Each of two upright honeycomb walls in our satellite needs a solid lower edge, by which it is bolted to the base. That makes two pieces a year.

The wall is 564 mm long. Its two 0.5 mm skins stand 19 mm apart and will be bonded to your part. The datum is the middle of the wall's length, on the base's upper face. M6 screws come up through the base at ±75, ±135, ±200 and ±260 mm, and stand 15 mm out of it. Dowels of 6 mm diameter stand 10 mm out of the base at ±105 mm and locate the wall. The lowest fittings in the wall start 29 mm above the base.

In the worst sideways launch case, one wall is pulled up with 6.4 kN. Assume that the two screws at ±135 mm take all of it, since the support below is stiffest there. Every gram counts.

The pull has to pass from thin skins into a few screws, so the part is a bar that fills the gap: 564 x 19 x 25 mm, sawn from 6061 flat bar and milled. At 25 mm high it stays under the lowest fittings.

Bonded on both sides, it offers 2 x 564 x 25 = 28,200 mm², so 6.4 kN shears the glue at only 0.23 MPa on average. Near the screws that take the pull it is more. But even if only 18 mm of bar at each of two screws carried it all, 2 x 2 x 18 x 25 = 1,800 mm² of glue would see 3.6 MPa, and a structural epoxy holds over 15 MPa. If two screws take everything, each pulls 3.2 kN. They grip over 15 mm, two and a half diameters. The M6 threads are 17 mm deep, in holes drilled 21 mm.

The dowel holes are reamed 6.02 mm right through, so that the wall slides on but can't shift.

Between the screws the bar does little. Five pockets, 12 mm wide and 17 mm deep, take that metal out from above. They leave an 8 mm floor, 3.5 mm side walls and unbroken faces for the glue. Around each hole an 18 mm length stays solid.

The part in CadQuery (millimetres):

```python
"""Wall sill. The origin is a lower corner at one end; the datum, at the middle of the wall's length on the base, is at (282, 9.5, 0)."""

import cadquery as cq

DEPTH = 588
WALL_SKIN = 0.5
PANEL_T, WALL_T = 10, 20  # solar panels, inner panels
BAR_BOSS = 18
BAR_R = 5.5
LINER_ROOM = 2
WALL_HALF = DEPTH / 2 - PANEL_T - LINER_ROOM
SILL_H, SILL_FLOOR = 25, 8  # the bar in the lower edge of each inner panel
SILL_SCREWS, SILL_DOWEL = (75, 135, 200, 260), 105  # each side of its middle
BASE_POCKET_W = 12
PITCH = {6: 1}
FLOAT = 0.01


def spans(length, stations, least=30):
    """The stretches of a bar that lie between its screw bosses."""
    stations = sorted(stations)
    starts = [BAR_BOSS / 2] + [s + BAR_BOSS / 2 for s in stations]
    ends = [s - BAR_BOSS / 2 for s in stations] + [length - BAR_BOSS / 2]
    return [(round(a, 1), round(b, 1)) for a, b in zip(starts, ends) if b - a >= least]


def both_ways(offsets):
    return [(side * u, 0) for u in offsets for side in (-1, 1)]


length = 2 * WALL_HALF
width = WALL_T - 2 * WALL_SKIN
screws = both_ways(SILL_SCREWS)
dowels = both_ways([SILL_DOWEL])

bar = cq.Workplane("XY").box(length, width, SILL_H, centered=False)

for a, b in spans(length, [WALL_HALF + u for u, v in screws + dowels]):
    pocket = (
        cq.Workplane("XY", origin=((a + b) / 2, width / 2, SILL_FLOOR))
        .rect(b - a, BASE_POCKET_W)
        .extrude(SILL_H)
        .edges("|Z")
        .fillet(BAR_R)
    )
    bar = bar.cut(pocket)

# Threads, blind in a hole that is drilled deeper
middle = cq.Workplane("XY", origin=(WALL_HALF, width / 2, 0))
bar = bar.cut(middle.pushPoints(screws).circle((6 - PITCH[6]) / 2).extrude(21))
bar = bar.cut(middle.pushPoints(screws).circle(6 / 2).extrude(17))

# Holes for dowels
bar = bar.cut(middle.pushPoints(dowels).circle((6 + 2 * FLOAT) / 2).extrude(SILL_H))

result = bar
```
